An animatronic neck nods about a fixed, level 25 mm shaft, and this side member joins the neck to its right-hand bearing. All positions are from the shaft's axis. A UCFL205 flange bearing, 68 mm across its body, sits on the outer face; its two M12 bolts lie level, 99 mm apart, and reach 12.5 mm past that face. A 40 mm square cross tube, tilted 16°, is welded to the inner face, its centre 101 mm ahead and 29 mm up. A 16 mm round bar passes through 65 mm ahead and 108 mm up, and a balance spring pulls it rearward with up to 700 N, 23 mm outside the outer face. A post inside leaves only 33 mm to the inner face. Yearly need: 120.

Three connections at fixed places in one plane call for a flat plate. I cut it by laser from 12 mm S235, which welds to the tube and the spring bar.

The bolts settle the thickness. With 33 mm behind the plate there is little room to hold a nut, so the bearing's holes are tapped M12, and 12 mm gives a thread as long as its diameter. The spring's moment, 700 N × 0.108 m = 76 N m, is small for a plate this deep.

The outline wraps a round lobe about each connection. A radius of 40 mm backs the bearing's body, and 22 mm surrounds the rear bolt. At the tube a 35 mm radius leaves about 9 mm beyond its rounded corners for the weld. The spring bar has a 19 mm lobe and a 16.3 mm hole, so it slides in before welding. The shaft's hole is 28 mm, 1.5 mm clear all round, because only the bearing should touch the shaft.

The model, in build123d:

```python
"""Right cheek, lying flat. The shaft's axis is at x = y = 0; x runs to the rear, y runs up, and z = 0 is the outer face.

The vectors below are as the neck stands: y to the rear, z up.
"""

import math
from build123d import *

JOURNAL = 25
BEARING_BOLTS = 99
NECK_SLOPE = 16
NECK_BAR = 105
CHEEK_T = 12
SPRING_ROD = 16
SPRING_FRONT = Vector(0, -65, 108)
LEAD_IN = 0.5
BEARING_HOLES = [(side * BEARING_BOLTS / 2, 0) for side in (1, -1)]


def sin(angle):
    return math.sin(math.radians(angle))


def cos(angle):
    return math.cos(math.radians(angle))


BEAM_WAY = Vector(0, -cos(NECK_SLOPE), sin(NECK_SLOPE))


def lobed(circles):
    """The face round these circles (x, y, radius), anticlockwise; a negative radius is a hollow corner."""
    normals = []
    for (x0, y0, r0), (x1, y1, r1) in zip(circles, circles[1:] + circles[:1]):
        normals.append(math.atan2(y1 - y0, x1 - x0) - math.acos((r0 - r1) / math.hypot(x1 - x0, y1 - y0)))
    rim = lambda k, angle: (circles[k][0] + circles[k][2] * math.cos(angle), circles[k][1] + circles[k][2] * math.sin(angle))
    edges = []
    for k, (before, after) in enumerate(zip(normals[-1:] + normals, normals)):
        swing = (after - before) % math.tau - math.tau * (circles[k][2] < 0)
        edges += [Edge.make_line(rim(k - 1, before), rim(k, before)), Edge.make_three_point_arc(rim(k, before), rim(k, before + swing / 2), rim(k, after))]
    return Face(Wire(edges))


def mouths(piece, sizes):
    """The edges of the holes of these sizes."""
    return piece.edges().filter_by(GeomType.CIRCLE).filter_by(lambda edge: edge.is_closed and round(2 * edge.radius, 2) in sizes)


def flat(thickness, outline, *holes, seats=()):
    """A piece of plate: its outline, and for each size of hole (diameter, places). Holes of the seats' sizes have a lead-in at both ends."""
    with BuildPart() as plate:
        with BuildSketch():
            add(outline)
            for d, places in holes:
                with Locations(*places):
                    Circle(d / 2, mode=Mode.SUBTRACT)
        extrude(amount=thickness)
        if seats:
            chamfer(mouths(plate, seats), LEAD_IN)
    return plate.part


def cheek(foot, *holes):
    bar = BEAM_WAY * NECK_BAR
    outline = lobed([foot, (BEARING_BOLTS / 2, 0, 22), (SPRING_FRONT.Y, SPRING_FRONT.Z, 19), (bar.Y, bar.Z, 35)])
    return flat(CHEEK_T, outline, (JOURNAL + 3, [(0, 0)]), (12, BEARING_HOLES), (SPRING_ROD + 0.3, [(SPRING_FRONT.Y, SPRING_FRONT.Z)]), *holes)


result = cheek((0, 0, 40))
```
